Please design the drive wheel body of a garden robot that weighs about 8 kg. It carries a soft tyre, moulded on, with a seat 182 mm in diameter and 36 wide.

All depths run inward from the wheel's outer face. A steel hub drives it through a hexagon 19 mm across flats, from 13.8 to 23.8 deep, followed by a 28 mm collar up to 25.8. A 24 mm washer and an M8 nut clamp the hub from outside, and a rubber cap then closes a 30 mm bore. A fixed bearing housing, 36 mm across, ends at 27.8 deep.

The wheel carries about 30 N in normal running and up to 8 N m when it jams. It meets roots, wet grass, sun and mud.

Torque is the first concern. At 8 N m the 19 mm hexagon presses on its socket with about 13 MPa over 10 mm of length, which glass-filled PA6 carries easily. The socket is 0.06 mm tight, so the hub is pressed in without play. The washer's seat is level with the hub's end, so the nut's force goes through steel.

The wheel is injection moulded. Its rim is about 3 mm thick and 0.2 mm fuller in radius at mid-width. That gives draft both ways, and the tyre hides the parting line.

A 3 mm web lies 6 mm inside the outer face, with five windows to save material. Five pairs of spokes, 5 mm high, stiffen it outside. Behind each pair one deeper rib runs from hub to rim. These ribs stop 5 mm short of the bearing housing.

The part in build123d (millimetres):

```python
"""Wheel. z runs outward along the axle; the outer face lies at z = 75.8, and depths count down from there."""

import functools
import math
from build123d import *

WALL = 3
THIN = 2.5
DRAFT, FINE_DRAFT = 1, 0.5
PRESS = 0.06  # how much smaller the socket is across flats than the hub that is pressed into it
WHEEL_W = 36
WHEEL_FACE = 216
RIM_D = 182
SPOKES = 5
SPOKE_GAP = 26
PAD_Y = 140.2
HUB_AT, HUB_L, HUB_HEXAGON, HUB_COLLAR = 50, 12, 19, (28, 2)


def ring_of(radius, count, start=0, centre=(0, 0)):
    turns = [math.radians(start + 360 * k / count) for k in range(count)]
    return [(centre[0] + radius * math.cos(t), centre[1] + radius * math.sin(t)) for t in turns]


def slope(degrees):
    return math.tan(math.radians(degrees))


def shape(corners, grow=0):
    """A sketch through corners (x, y) or (x, y, radius), offset by grow."""
    if sum(a[0] * b[1] - b[0] * a[1] for a, b in zip(corners, [*corners[1:], corners[0]])) < 0:
        corners = corners[::-1]
    with BuildSketch(mode=Mode.PRIVATE) as sketch:
        Polygon(*[c[:2] for c in corners], align=None)
        for c in corners:
            if len(c) > 2:
                fillet(sketch.vertices().sort_by_distance((c[0], c[1], 0))[0], c[2])
        if grow:
            offset(amount=grow, kind=Kind.INTERSECTION)
    return sketch.face()


def oblong(length, width, radius=0, at=(0, 0)):
    corner = (radius,) if radius else ()
    return shape([(at[0] + a * length / 2, at[1] + b * width / 2, *corner) for a, b in ((-1, -1), (1, -1), (1, 1), (-1, 1))])


def drawn(face, z0, z1, draft=DRAFT):
    """The sketch extruded from z0 to z1, narrowing toward z1 by the draft."""
    way = Vector(0, 0, abs(z1 - z0))
    solid = Solid.extrude_taper(face, way, draft) if draft else Solid.extrude(face, way)
    return Pos(0, 0, z0) * (solid if z1 > z0 else solid.mirror(Plane.XY))


def pad(faces, z0, z1, draft=DRAFT, mode=Mode.ADD):
    add([drawn(f, z0, z1, draft) for f in (faces if isinstance(faces, list) else [faces])], mode=mode)


def pocket(faces, z0, z1, draft=DRAFT):
    pad(faces, z0, z1, draft, Mode.SUBTRACT)


def cone(at, d, z0, z1, draft=FINE_DRAFT):
    """A round boss or core pin of diameter d at z0, narrowing toward z1."""
    base, length = Plane((at[0], at[1], z0), z_dir=(0, 0, z1 - z0)), abs(z1 - z0)
    return Solid.make_cone(d / 2, d / 2 - length * slope(draft), length, base) if draft else Solid.make_cylinder(d / 2, length, base)


def bosses(places, d, z0, z1, draft=FINE_DRAFT):
    add([cone(p, d, z0, z1, draft) for p in places])


def holes(places, d, z0, z1, draft=0):
    add([cone(p, d, z0, z1, draft) for p in places], mode=Mode.SUBTRACT)


def turned(profile, mode=Mode.ADD):
    """Revolves a profile of (radius, z) about z."""
    revolve(Plane.XZ * shape(profile), Axis.Z, mode=mode)


def hexagon(flats):
    return shape(ring_of(flats / math.sqrt(3), 6))


WHEEL_OUT = WHEEL_FACE - PAD_Y
WHEEL_IN = WHEEL_OUT - WHEEL_W
WEB_Z, NUT_SEAT, CAP_BORE = WHEEL_OUT - 9, HUB_AT + HUB_L, 30
TYRE_MIDDLE = WHEEL_OUT - WHEEL_W / 2


def spoke_windows():
    """One of the five windows, each between two pairs of spokes."""
    half, turn = SPOKE_GAP / 2 + 5.5, math.radians(180 / SPOKES)
    apex, outer = half / math.sin(turn), RIM_D / 2 - 11
    reach = (outer - apex) / 1.08
    side = (apex + reach * math.cos(turn), reach * math.sin(turn))
    return shape([(apex, 0, 4), (side[0], -side[1], 4), (outer, 0, 30), (*side, 4)])


@functools.cache
def make_wheel():
    radius = RIM_D / 2
    with BuildPart() as wheel:
        turned([(radius - 2.8, WHEEL_IN), (radius, WHEEL_IN), (radius + 0.2, TYRE_MIDDLE), (radius, WHEEL_OUT), (radius - 2.8, WHEEL_OUT), (radius - 3.2, WEB_Z + WALL), (0, WEB_Z + WALL),
                (0, NUT_SEAT - WALL), (CAP_BORE / 2 + 2.6, NUT_SEAT - WALL), (CAP_BORE / 2 + 2.8, WEB_Z), (radius - 3.2, WEB_Z)])
        with PolarLocations(0, SPOKES, 180 / SPOKES):
            add(drawn(spoke_windows(), WEB_Z, WEB_Z + WALL, 0), mode=Mode.SUBTRACT)
        bars = [oblong(radius - 13, 4.4, at=(radius / 2 + 3.5, side * SPOKE_GAP / 2)) for side in (1, -1)]
        with PolarLocations(0, SPOKES):
            add([drawn(bar, WEB_Z + WALL, WHEEL_OUT - 1, 4) for bar in bars])  # twin spokes
            add(drawn(oblong(radius - 14, THIN, at=(radius / 2 + 5, 0)), WEB_Z, HUB_AT + 3, FINE_DRAFT))  # rib behind each pair
        bosses([(0, 0)], HUB_COLLAR[0] - 0.5, NUT_SEAT - WALL, HUB_AT + HUB_COLLAR[1])
        bosses([(0, 0)], CAP_BORE + 6, WEB_Z + WALL, WHEEL_OUT - 1)
        holes([(0, 0)], CAP_BORE, WHEEL_OUT, WEB_Z)
        holes([(0, 0)], CAP_BORE - 0.6, WEB_Z, NUT_SEAT, DRAFT)
        pocket(hexagon(HUB_HEXAGON - PRESS), HUB_AT, NUT_SEAT, 0)
        pocket(hexagon(HUB_HEXAGON + 1), HUB_AT + HUB_COLLAR[1], HUB_AT + HUB_COLLAR[1] + 0.6, 45)
    return wheel.part


result = make_wheel()
```
